- **Purpose:** joins a plastic worm wheel to the lead screw of a linear actuator, and passes the screw's thrust to the rear bearing.
- **Datum:** the wheel's mid-plane, on the screw's axis; distances run rearward.
- **Screw:** seat 9.98 mm across, with a 3 mm wide key from −7.5 to 17.5 mm that stands to 6.2 mm from the axis.
- **Wheel:** moulded round the part between −6 and 6 mm. It must neither turn nor slide on it.
- **Front:** a steel shim, 10 x 16 mm, bears on it at −8 mm.
- **Rear bearing:** bore 17 mm, from 9 to 21 mm. Its inner ring is 24.4 mm across, and only that ring may be touched.
- **Behind:** at 21 mm a washer and lock nut clamp the stack.
- **Loads:** 6.8 N m; 6000 N rearward, 4000 N forward.
- **Quantity:** 50,000 a year.

All the steps lie along one axis, and the keyway runs right through, so the part can be pressed from steel powder and sintered. That saves broaching 50,000 keyways. The twelve lobes stand midway along the body, so a one-piece die cannot form them: the die must part at one end of the lobes. Two surfaces need more accuracy: the bore is reamed to 10.02 mm and the bearing's seat is ground to 17.01 mm.

The body is 21.5 mm across from −8 to 9 mm. Its step against the bearing covers 136 mm², so 6000 N gives 44 MPa, and it stays inside the 24.4 mm inner ring. The bearing's ring may be up to 0.12 mm narrower than its nominal 12 mm. If the neck ended flush at 21 mm, the nut would then clamp the neck and leave the ring loose. The neck's pressed length may also vary by about 0.1 mm either way. So the neck ends at 20.6 mm, which keeps it about 0.18 mm short of even the narrowest ring. Over the keyway it keeps about 2 mm of wall.

Twelve round lobes, 2.4 mm across, stand out of the body at the mid-plane. They are only 4.5 mm long, so plastic closes over both their ends and the wheel cannot slide. Each carries 6.8 N m / 10.75 mm / 12 = 53 N.

The model, in build123d:

```python
"""Wheel hub."""

from build123d import *

CLEVIS_X = 21
JOURNAL = 10
KEY_W = 3
KEY_RISE = 1.4
REAR_BEARING_X = 9
HUB_NECK = 17
NECK_END = CLEVIS_X - 0.4  # short of the narrowest ring, so that the nut clamps the ring
WEB = 4.5
HUB_FIT = HUB_NECK + 0.01  # k6
HUB_D, HUB_X, HUB_BORE, HUB_KEYWAY, LOBES, LOBE_D = 21.5, -8, JOURNAL + 0.02, KEY_W + 0.06, 12, 2.4
SUB = Mode.SUBTRACT


def spun(*steps, at=Location(), mode=Mode.ADD):
    """Revolves (height, diameter) steps about the z axis of a place."""
    with BuildSketch(Plane(at * Plane.XZ.location)) as half:
        Polygon((0, steps[0][0]), *[(d / 2, z) for z, d in steps], (0, steps[-1][0]), align=None)
    revolve(half.sketch, Axis.Z.located(at), mode=mode)


def span(x0, x1, y0, y1, mode=Mode.ADD):
    Polygon((x0, y0), (x1, y0), (x1, y1), (x0, y1), align=None, mode=mode)


def hub_outside(stock=0):
    neck = HUB_FIT + stock
    with BuildPart() as hub:
        spun((HUB_X, HUB_D), (REAR_BEARING_X, HUB_D), (REAR_BEARING_X, neck), (NECK_END, neck))
        with PolarLocations(HUB_D / 2, LOBES, 180 / LOBES):
            Cylinder(LOBE_D / 2, WEB)
    return hub.part


stock = 0

with BuildPart() as hub:
    add(hub_outside(stock))
    with BuildSketch():
        Circle((HUB_BORE - stock) / 2)
        span(-HUB_KEYWAY / 2, HUB_KEYWAY / 2, 0, JOURNAL / 2 + KEY_RISE)
    extrude(amount=CLEVIS_X, both=True, mode=SUB)

result = hub.part
```
